A lamp head tilts at the top of a thin tube. This part is the tube's half of that hinge.

Datum: the tilt axis at mid-width, z up along the tube.

- Tube: aluminium, 8 mm outside, 7.2 mm bore, mouth at z = −6.5 mm. A flat along its rear lies 2.6 mm from the axis inside. The head must not swivel on it.
- Head: two cheeks 8.4 mm apart inside, with a steel washer, 12 x 1 mm, against each. An M4 screw clamps them with 175 N.
- The head turns from 39° forward to 185° back, and friction on the washers has to hold it.
- Loads: 0.33 N m about the tilt axis, and a 20 N pull along the tube.
- The joint to the tube must be permanent and free of play.
- 100,000 a year, used indoors.

The eye fills the 6.4 mm between the washers and has their 6 mm radius, so the whole washer face works. The neck below it is cut to 6.2 mm wide, so that only the eye rubs.

A stem 17 mm long goes into the tube and copies its flat, which stops the head from swivelling. Two grooves, 0.4 mm deep, lie 7.5 and 13.5 mm below the tube's mouth. The tube is crimped into them, which takes the pull without glue or a cross pin.

The weakest section is at a groove. Taken as a 5.8 mm round with a 3 mm bore, it sees about 19 MPa from 0.33 N m. Glass-filled nylon, PA6-GF30, carries that easily and does not settle much under the clamp.

The stem is hollow, 3 mm at its end, so that its wall, grooves aside, is only 1.6 to 2.6 mm and moulds without sinks. The mould splits on the middle plane.

The model, in OpenSCAD:

```openscad
// Knuckle. Eye of the head's hinge, with a hollow stem for the top tube; its origin is the pivot.

$fn = 96;

DRAFT = 1;
TILT_HOLE = 4.2;
HUB_R = 6;
TUBE_D = [14, 12, 10, 8];
TUBE_WALL = 0.4;
KEY_FLAT = 1;
KEY_ROUND = 1;
PLAY = 0.2;
BEAD_W = 3;  // crimps that hold the knuckle
BEAD_DEEP = 0.4;
KNUCKLE_W = 6.4;
NECK_L = 6.5;
STEM_L = 17;
STEM_BORE = 3;
STEM_BEADS = [7.5, 13.5];
STEM_CHAMFER = 0.5;

bore = TUBE_D[3] / 2 - TUBE_WALL;
eps = 0.01;

// The tube's section: round, with a flat at the rear that keys the stem in the tube.
module section(radius) {
    offset(r = KEY_ROUND)
        offset(delta = -KEY_ROUND)
            difference() {
                circle(radius);
                translate([-radius, radius - KEY_FLAT])
                    square(2 * radius);
            }
}

// The ring by which a crimp narrows a diameter.
module bead(radius, z) {
    arc_r = (pow(BEAD_W / 2, 2) + pow(BEAD_DEEP, 2)) / (2 * BEAD_DEEP);
    translate([0, 0, z])
        rotate_extrude()
            translate([radius - BEAD_DEEP + arc_r, 0])
                circle(arc_r);
}

module neck() {
    intersection() {
        translate([0, 0, -NECK_L])
            linear_extrude(NECK_L + 2 - HUB_R)
                section(TUBE_D[3] / 2);
        cube([KNUCKLE_W - PLAY, TUBE_D[3], 2 * NECK_L], center = true);
    }
}

module stem() {
    translate([0, 0, -NECK_L - STEM_L])
        hull() {
            linear_extrude(STEM_L)
                offset(delta = -STEM_CHAMFER)
                    section(bore);
            translate([0, 0, STEM_CHAMFER])
                linear_extrude(STEM_L - STEM_CHAMFER)
                    section(bore);
        }
}

module stem_hole() {
    translate([0, -KEY_FLAT / 2, -NECK_L - STEM_L - eps])
        cylinder(r1 = STEM_BORE / 2, r2 = STEM_BORE / 2 - 0.2, h = STEM_L + eps);
}

module knuckle() {
    difference() {
        union() {
            neck();
            stem();
        }
        for (down = STEM_BEADS)
            bead(bore, -NECK_L - down);
        stem_hole();
    }
}

module hub() {
    half = KNUCKLE_W / 2;
    end_r = HUB_R - half * tan(DRAFT);
    rotate([0, 90, 0])
        rotate_extrude()
            polygon([[0, -half], [end_r, -half], [HUB_R, 0], [end_r, half], [0, half]]);
}

module tilt_hole() {
    rotate([0, 90, 0])
        cylinder(d = TILT_HOLE, h = KNUCKLE_W + 2 * eps, center = true);
}

difference() {
    union() {
        knuckle();
        hub();
    }
    tilt_hole();
}
```
